Motor leads leave a conveyor drum through its fixed, hollow shaft. This part houses their terminals. Datum: the shaft's end and axis, seen from outside.

- Shaft: 40 mm across, with flats 30 mm apart at its left and right. A hollow M20 screw, its head 25 mm across flats, clamps the box from inside onto a gasket squeezed to 0.8 mm. Two 3 mm pins stand out 4.2 mm, 15 mm above and below the axis.
- Lid: 95 mm across, centred 14 mm below the axis, 8 mm high with gasket. Three M4 screws on an 82 mm circle, one at the bottom, enter 8.1 mm.
- Cable gland, pointing down: M20 × 1.5, 22 mm across flats, 24 mm long outside.
- Inside: a terminal strip of 39 × 16.5 × 13 mm on two M2.5 screws 24 mm apart, entering 5.6 mm; two M4 earth screws, entering 6.8 mm.
- Room: 50 mm beyond the shaft, lid included; 100 mm from the axis, gland included.
- IP66/67, -25 to +40 °C.
- 3,000 a year.

At 3,000 a year, bosses, posts and gland corner are best cast in one shot. I use pressure die-cast A380, then drill, tap and powder coat it. All threads and the tops of the earth posts are masked from the coat, because the supply's earth reaches the motor's earth lead only through the box's bare metal. The walls are 3.5 to 4 mm, with 1° of draft outside and 2° inside.

No hole but the shaft's and the gland's may lead inside. The floor is 3.5 mm thick, too thin for the pins' 3.8 mm sockets. A raised pad makes it 5.2 mm there, so they stay blind. Strip and earth screws stand in posts 9 mm high, and their threads end above the floor.

A gland straight below the middle would run into the lowest lid screw's boss. I set it 18 mm to the left, which leaves about 2 mm between port and boss. The round wall has a square corner there, with a 25 mm spot face for the gland to seal on.

The rim stands 33 mm beyond the shaft, so the lid ends at 41 mm. The gland ends 14 + 46.9 + 24 = 85 mm below the axis, and all of it lies within 90 mm of the axis.

The part in CadQuery (millimetres):

```python
"""Terminal box. Z = 0 is the shaft's end, Z points outward and Y up. X = Y = 0 is the lid's centre, 14 mm below the shaft's axis."""

import math
import cadquery as cq

PORT_D = 20
NIPPLE_HOLE = 20.5
BOX_D = 95
BOX_DROP = 14
BOX_BACK, BOX_RIM, BOX_EDGE_R, BOX_DRAFT = 2.5, 33, 2, 1
BOX_WALL, BOX_FLOOR, BOX_PAD_D, BOSS_CORE_D, BOSS_CORE_L, CORE_DRAFT = 3.5, 6, 44, 6.5, 15, 2
GASKET_GAP = 0.8
LID_SCREWS = 3
LID_SCREW_CIRCLE = 82
LID_SCREW_START = 30
LID_SCREW_D = 4
LID_TAP_DEPTH = 11
LID_BOSS_D = 11
GLAND_X = -18
GLAND_Z = 16.5
GLAND_BOSS_W = 27
GLAND_BOSS_TO = 30.5
GLAND_FACE, GLAND_FACE_D, GLAND_PORT_END = BOX_D / 2 - 0.6, 25, 29  # spot-faced
STRIP_Y, POST_TOP, STRIP_POST_D, STRIP_TAP_DEPTH = -12, 15, 7, 7
POLE_PITCH = 8
STRIP_SCREWS_APART = 3 * POLE_PITCH
EARTH_POST_D, EARTH_POSTS_APART, EARTH_POST_Y = 9, 62, -4  # one for the motor's earth lead and one for the supply's
BOX_EARTHS = [(side * EARTH_POSTS_APART / 2, EARTH_POST_Y) for side in (-1, 1)]
BOX_PINS_APART = 30
BOX_PIN_HOLE = 3.6
BOX_PIN_SOCKET_L = 3.8
BOX_PIN_DRAFT = 3
BOX_PINS = [(0, side * BOX_PINS_APART / 2) for side in (-1, 1)]
EARTH_SCREW = (4, 8, 8, 3.1)
STRIP_SCREW = (2.5, 12, 5, 2.1)


def tan(degrees):
    return math.tan(math.radians(degrees))


def polar(radius, degrees):
    return (radius * math.cos(math.radians(degrees)), radius * math.sin(math.radians(degrees)))


def box_mouth(z, inset=0):
    """The opening that box, gasket and lid share: round, less the three screw bosses."""
    corner_r = 3  # rounds the corners beside the bosses
    rim, boss, pitch = BOX_D / 2 - BOX_WALL, LID_BOSS_D / 2, LID_SCREW_CIRCLE / 2
    centre, reach = rim - corner_r, boss + corner_r
    turn = math.degrees(math.acos((centre**2 + pitch**2 - reach**2) / (2 * centre * pitch)))
    cx, cy = polar(centre, turn)
    share = (boss + inset) / reach
    tx, ty = pitch + (cx - pitch) * share, cy * share
    boss_r, boss_turn = math.hypot(tx, ty), math.degrees(math.atan2(ty, tx))

    step = 360 / LID_SCREWS
    mouth = cq.Workplane("XY", origin=(0, 0, z)).moveTo(*polar(rim - inset, LID_SCREW_START - step + turn))
    for i in range(LID_SCREWS):
        angle = LID_SCREW_START + i * step
        mouth = (
            mouth.threePointArc(polar(rim - inset, angle - step / 2), polar(rim - inset, angle - turn))
            .tangentArcPoint(polar(boss_r, angle - boss_turn), relative=False)
            .tangentArcPoint(polar(boss_r, angle + boss_turn), relative=False)
            .tangentArcPoint(polar(rim - inset, angle + turn), relative=False)
        )
    return mouth.close().val()


def box_outline(z, inset=0):
    """Round, with a square corner for the gland."""
    r, side = BOX_D / 2, GLAND_X - GLAND_BOSS_W / 2
    root_r, corner_r = 8, 3
    cx = side - root_r
    cy = -math.sqrt((r + root_r) ** 2 - cx**2)
    share = (r - inset) / (r + root_r)
    return (
        cq.Workplane("XY", origin=(0, 0, z))
        .moveTo(0, inset - r)
        .threePointArc((0, r - inset), (cx * share, cy * share))
        .tangentArcPoint((side + inset, cy), relative=False)
        .lineTo(side + inset, corner_r - r)
        .tangentArcPoint((side + corner_r, inset - r), relative=False)
        .close()
        .val()
    )


def box_casting():
    body_inset = (GLAND_BOSS_TO - BOX_BACK) * tan(BOX_DRAFT)
    body = cq.Solid.makeLoft([box_outline(BOX_BACK, body_inset), box_outline(GLAND_BOSS_TO)], True)
    box = cq.Workplane(obj=body).faces("<Z").edges().fillet(BOX_EDGE_R)
    box = box.union(
        cq.Workplane("XY", origin=(0, 0, GLAND_BOSS_TO)).circle(BOX_D / 2).extrude(BOX_RIM - GLAND_BOSS_TO)
    )
    pad = cq.Solid.makeCone(
        BOX_PAD_D / 2, BOX_PAD_D / 2 + 0.5, BOX_BACK - GASKET_GAP, cq.Vector(0, BOX_DROP, GASKET_GAP)
    )
    box = box.union(cq.Workplane(obj=pad))
    # blind, so that the box stays sealed
    box = box.cut(
        cq.Workplane("XY", origin=(0, BOX_DROP, GASKET_GAP))
        .pushPoints(BOX_PINS)
        .circle(BOX_PIN_HOLE / 2)
        .extrude(BOX_PIN_SOCKET_L, taper=BOX_PIN_DRAFT)
    )
    core_inset = (BOX_RIM - BOX_FLOOR) * tan(CORE_DRAFT)
    core = cq.Solid.makeLoft([box_mouth(BOX_FLOOR, core_inset), box_mouth(BOX_RIM)], True)
    box = box.cut(cq.Workplane(obj=core))
    # posts for the terminal strip and the earth screws
    box = box.union(
        cq.Workplane("XY", origin=(0, STRIP_Y, BOX_FLOOR))
        .rarray(STRIP_SCREWS_APART, 1, 2, 1)
        .circle(STRIP_POST_D / 2 + 0.5)
        .extrude(POST_TOP - BOX_FLOOR, taper=3)
    )
    box = box.union(
        cq.Workplane("XY", origin=(0, 0, BOX_FLOOR))
        .pushPoints(BOX_EARTHS)
        .circle(EARTH_POST_D / 2 + 0.5)
        .extrude(POST_TOP - BOX_FLOOR, taper=3)
    )
    box = box.faces("|Z").filter(lambda f: abs(f.Center().z - BOX_FLOOR) < 0.1).edges().fillet(1)
    # the bosses are cored from behind
    return box.cut(
        cq.Workplane("XY", origin=(0, 0, BOX_BACK))
        .polarArray(LID_SCREW_CIRCLE / 2, LID_SCREW_START, 360, LID_SCREWS)
        .circle(BOSS_CORE_D / 2)
        .extrude(BOSS_CORE_L, taper=CORE_DRAFT)
    )


box = box_casting()
box = box.cut(cq.Workplane("XY", origin=(0, BOX_DROP, 0)).circle(NIPPLE_HOLE / 2).extrude(BOX_FLOOR))
box = box.cut(
    cq.Workplane("XY", origin=(0, 0, BOX_RIM))
    .polarArray(LID_SCREW_CIRCLE / 2, LID_SCREW_START, 360, LID_SCREWS)
    .circle(LID_SCREW_D / 2)
    .extrude(-LID_TAP_DEPTH)
)
box = box.cut(
    cq.Workplane("XY", origin=(0, STRIP_Y, POST_TOP))
    .rarray(STRIP_SCREWS_APART, 1, 2, 1)
    .circle(STRIP_SCREW[0] / 2)
    .extrude(-STRIP_TAP_DEPTH)
)
box = box.cut(
    cq.Workplane("XY", origin=(0, 0, POST_TOP))
    .pushPoints(BOX_EARTHS)
    .circle(EARTH_SCREW[0] / 2)
    .extrude(-EARTH_SCREW[1])
)
# M20 x 1.5, spot-faced
box = box.cut(
    cq.Workplane("XZ", origin=(GLAND_X, -GLAND_PORT_END, GLAND_Z))
    .circle(PORT_D / 2)
    .extrude(BOX_D / 2 - GLAND_PORT_END)
)
box = box.cut(
    cq.Workplane("XZ", origin=(GLAND_X, -GLAND_FACE, GLAND_Z))
    .circle(GLAND_FACE_D / 2)
    .extrude(BOX_D - GLAND_FACE)
)

result = box
```
